This shaft takes power from a toy motor's first wheel and passes it to the next. Datum: midway between two 0.5 mm brass plates, inner faces at x = ±11; in mm.

- Plate holes: 1.6 in both.
- Driven by a 50-tooth brass wheel, module 0.4, 20 degrees, shift -0.3, at 12 centres, lying at x = -5.7 to -4.9. The ratio is 5:1.
- Carries a brass wheel 0.5 thick with a 3.0 bore, its left face at x = -8.4. It must never slip.
- A spring shield, 10.5 in radius about the first wheel's axis, lies from x = -3.7 leftward.
- Torque up to 68 N mm, 60 rpm, oiled.
- The left plate is fitted last, over several shafts; the next shorter one ends at x = 13.75. A moving bar passes at x = 18.8.
- 20,000 a year.

Bored for a 2.2 mm shaft, a pinion of 10 teeth would keep only 0.5 mm of wall under its teeth, so shaft and pinion are one piece of C10C, turned and then hobbed. Ten teeth need a profile shift of +0.3 to keep their roots strong. The steps on both sides are thinner than the 3.24 mm root circle, so the hob runs out freely.

The pinion spans x = -8.4 to -4.2 and stops short of the shield. Its right end is the shoulder for the wheel, which is pressed on a knurled 3.05 mm seat. A ring punch then piles metal up against the wheel's face.

The tooth load of about 36 N bends the long left spindle to some 140 MPa at 2.2 mm diameter; at the pivots' 1.5 mm it would be about 440.

The right pivot is 1.5 mm long. The left one is 3.6 mm, ending at x = 14.35, so the plate finds it before the next shaft.

The model, in CadQuery:

```python
"""Second shaft, built along z, which stands for the brief's x: 0 is midway between the plates, and + is toward the left one."""

import cadquery as cq
from math import acos, cos, degrees, pi, radians, sin, sqrt, tan

PLATE_GAP = 22
MODULE, PRESSURE_ANGLE, SHIFT, BACKLASH = 0.4, 20, 0.3, 0.04
SECOND_PINION_TEETH = 10
WHEEL_T = 0.5
END_PLAY = 0.25
PRESS = 0.05
LEAD_IN = 0.3
PIVOT_D, PIVOT_L, SPINDLE_D = 1.5, 1.5, 2.2
SECOND_PIVOT_L = 3.6
SECOND_WHEEL_X = -8.9
SECOND_PINION_L = 4.2
SECOND_BORE = 3
SEAT_L = 1.7
STAKE_RIM = 0.3
PLATE_X = PLATE_GAP / 2
SHOULDER_X = PLATE_X - END_PLAY  # where the motor's shafts step down to their pivots


def polar(radius, angle):
    return (radius * cos(radians(angle)), radius * sin(radians(angle)))


def gear(teeth, shift, start, length):
    """Involute teeth, one of them on the x axis."""
    pitch, angle = MODULE * teeth / 2, radians(PRESSURE_ANGLE)
    base, tip, root = pitch * cos(angle), pitch + MODULE * (1 + shift), pitch - MODULE * (1.25 - shift)

    def half(radius):
        roll = acos(min(base / radius, 1))
        return degrees((MODULE * (pi / 2 + 2 * shift * tan(angle)) - BACKLASH) / (2 * pitch) + tan(angle) - angle - tan(roll) + roll)

    middle = (base + tip) / 2
    outline = cq.Workplane("XY", origin=(0, 0, start)).moveTo(*polar(root, -half(root)))
    for k in range(teeth):
        at = 360 * k / teeth
        outline = (
            outline.lineTo(*polar(base, at - half(base)))
            .threePointArc(polar(middle, at - half(middle)), polar(tip, at - half(tip)))
            .lineTo(*polar(tip, at + half(tip)))
            .threePointArc(polar(middle, at + half(middle)), polar(base, at + half(base)))
            .lineTo(*polar(root, at + half(root)))
            .lineTo(*polar(root, at + 360 / teeth - half(root)))
        )
    return outline.close().extrude(length)


def turned(steps):
    """The half section of a shaft from its steps (diameter, from, to), with a lead-in at each end."""
    (d0, start, _), (d1, _, end) = steps[0], steps[-1]
    points = [(d / 2, z) for d, low, high in steps for z in (low, high)]
    return [(0, start), (d0 / 2 - LEAD_IN, start), (d0 / 2, start + LEAD_IN), *points[1:-1], (d1 / 2, end - LEAD_IN), (d1 / 2 - LEAD_IN, end), (0, end)]


def shaft(steps):
    """A turned shaft."""
    return cq.Workplane("XZ").polyline(turned(steps)).close().revolve(360, (0, 0, 0), (0, 1, 0))


def pinion_steps(seat_d, start, left_pivot_l):
    return [(PIVOT_D, -SHOULDER_X - PIVOT_L, -SHOULDER_X), (SPINDLE_D, -SHOULDER_X, start - SEAT_L - LEAD_IN), (seat_d, start - SEAT_L, start),
            (SPINDLE_D, start, SHOULDER_X), (PIVOT_D, SHOULDER_X, SHOULDER_X + left_pivot_l)]


SECOND_PINION_X = SECOND_WHEEL_X + WHEEL_T
SECOND_STEPS = pinion_steps(SECOND_BORE + PRESS, SECOND_PINION_X, SECOND_PIVOT_L)


def ring_staked(pinion, bore, face, way):
    """A ring punch shaves the knurled seat and piles its metal up against the wheel's face."""
    seat_d, rim_d, shaved_l = bore + PRESS, bore + 2 * STAKE_RIM, SEAT_L - WHEEL_T - STAKE_RIM
    shaved_d = sqrt(seat_d**2 - (rim_d**2 - seat_d**2) * STAKE_RIM / shaved_l)
    rim = cq.Workplane("XY", origin=(0, 0, face)).circle(rim_d / 2).circle(bore / 2).extrude(way * STAKE_RIM)
    punch = (
        cq.Workplane("XY", origin=(0, 0, face + way * STAKE_RIM))
        .circle(rim_d / 2)
        .circle(shaved_d / 2)
        .extrude(way * SEAT_L)
    )
    return pinion.union(rim).cut(punch)


staked = True

pinion = shaft(SECOND_STEPS).union(gear(SECOND_PINION_TEETH, SHIFT, SECOND_PINION_X, SECOND_PINION_L))

result = ring_staked(pinion, SECOND_BORE, SECOND_WHEEL_X, -1) if staked else pinion
```
